We need the base of a bottle gripper that hangs under a rinser's carousel. Everything else stands on it.

Datum: midway between the two arm pivots, x across, y towards the carousel's centre. One face lies flat on the carousel, which has M6 bolts at y = 18 and 58 and holes for 5 mm dowels at y = 6 and 71, all on x = 0. The dowels are pressed into the base, and also locate two slide guides on the other face. M3 screws hold these guides at (±9.3, 4) and (±8.5, 72.5). The rear guide's foot covers x = ±12, y = 65.5 to 76.5.

Two arm pins at (±24, 0) and a lever post at (24, 50) have 10 mm feet. Each arm pin brings 96 N sideways and 3.1 N m of tipping at the guides' face; the post brings up to 75 N and 3.9 N m.

Hot water and disinfectant, up to 85 °C. 300 a year.

All the interfaces lie on two parallel faces, so a flat plate does the job. I cut it by laser from 6 mm 316, then drill, ream and tap it. It is passivated against the disinfectant.

The thickness comes from the three feet, above all the post's. Between their lead-ins, the pressed feet bear on 4.8 mm of hole. At its middle the post's tipping is 3,900 + 75 × 2.8 = 4,110 N mm, which gives about 6 × 4,110/(10 × 4.8²) = 107 MPa at the edges. 316 bears that. Six millimetres also gives the M6 bolts one diameter of thread.

The outline follows the holes to save mass. Ears of 7.5 mm radius leave 2.5 mm of metal round each foot, and a 13 mm wide spine joins front and rear. The plate widens at the back to carry the rear guide's whole foot.

Every hole goes right through, so none has to be tapped or reamed to a depth. The three foot holes have a 0.4 mm countersink that leads the pins in.

CAD program (CadQuery, mm):

```python
"""Base, drawn upside down: z = 0 is the face on the carousel, and the guides, arm pins and post stand on z = 6."""

import math
import cadquery as cq

LEAD_IN = 0.4
PIVOT_X = 24
POST_X, POST_Y = 24, 50
BASE_T = 6
BASE_EAR, BASE_FRONT, BASE_HOLLOW_R = 7.5, 0.5, 30
BASE_NECK, BASE_WAIST, BASE_BLEND = 6.5, 12, 4  # half the spine's width, where it begins, and its inside corners
BASE_HALF, BASE_SHOULDER, BASE_BACK, BASE_CORNER = 12, 68, 76.5, 3  # the plate under the rear guide
BASE_LUG = 18  # where the post's lug runs into that plate's back
FOOT_D = 10  # pivot pins and post are pressed through the whole base
MOUNT_M, MOUNT_Y = 6, (18, 58)  # two M6 bolts of the carousel
DOWEL_D = 5
DOWEL_Y = (6, 71)
FRONT_SCREW = (9.3, 4)
REAR_SCREW = (8.5, 1.5)


def sin(degrees):
    return math.sin(math.radians(degrees))


def cos(degrees):
    return math.cos(math.radians(degrees))


def belt(circles):
    """The outline that runs anticlockwise round circles (x, y, radius); a negative radius is a hollow."""
    pairs = list(zip(circles, circles[1:] + circles[:1]))
    ways = [math.degrees(math.atan2(b[1] - a[1], b[0] - a[0]) + math.asin((a[2] - b[2]) / math.dist(a[:2], b[:2]))) for a, b in pairs]

    def on(circle, way):
        return circle[0] + circle[2] * sin(way), circle[1] - circle[2] * cos(way)

    outline = cq.Workplane("XY").moveTo(*on(circles[0], ways[0]))
    for (a, b), way, onward in zip(pairs, ways, ways[1:] + ways[:1]):
        turn = (onward - way) % 360 if b[2] > 0 else -((way - onward) % 360)
        outline = outline.lineTo(*on(b, way)).threePointArc(on(b, way + turn / 2), on(b, onward))
    return outline.close()


def pair(x, y):
    return [(-x, y), (x, y)]


BASE_FEET = [*pair(PIVOT_X, 0), (POST_X, POST_Y)]
BASE_MOUNTS = [(0, y) for y in MOUNT_Y]
BASE_DOWELS = [(0, y) for y in DOWEL_Y]
FRONT_SCREWS, REAR_SCREWS = pair(*FRONT_SCREW), pair(REAR_SCREW[0], DOWEL_Y[1] + REAR_SCREW[1])
BASE_THREADS = [(MOUNT_M, BASE_MOUNTS), (3, FRONT_SCREWS + REAR_SCREWS)]


def base_outline():
    blend, corner = BASE_NECK + BASE_BLEND, BASE_HALF - BASE_CORNER
    return belt([(0, BASE_FRONT - BASE_HOLLOW_R, -BASE_HOLLOW_R), (PIVOT_X, 0, BASE_EAR), (blend, BASE_WAIST + BASE_BLEND, -BASE_BLEND), (blend, POST_Y - BASE_BLEND, -BASE_BLEND),
                 (POST_X, POST_Y, BASE_EAR), *[(x, BASE_BACK - BASE_CORNER, BASE_CORNER) for x in (BASE_LUG, -corner)],
                 (-corner, BASE_SHOULDER, BASE_CORNER), (-blend, POST_Y, -BASE_BLEND), (-blend, BASE_WAIST + BASE_BLEND, -BASE_BLEND), (-PIVOT_X, 0, BASE_EAR)])


base = base_outline().extrude(BASE_T).faces(">Z").workplane(origin=(0, 0, BASE_T))
for size, places in (*BASE_THREADS, (DOWEL_D - 0.02, BASE_DOWELS)):
    base = base.pushPoints(places).hole(size)
base = base.pushPoints(BASE_FEET).cskHole(FOOT_D, FOOT_D + 2 * LEAD_IN, 90)

result = base
```
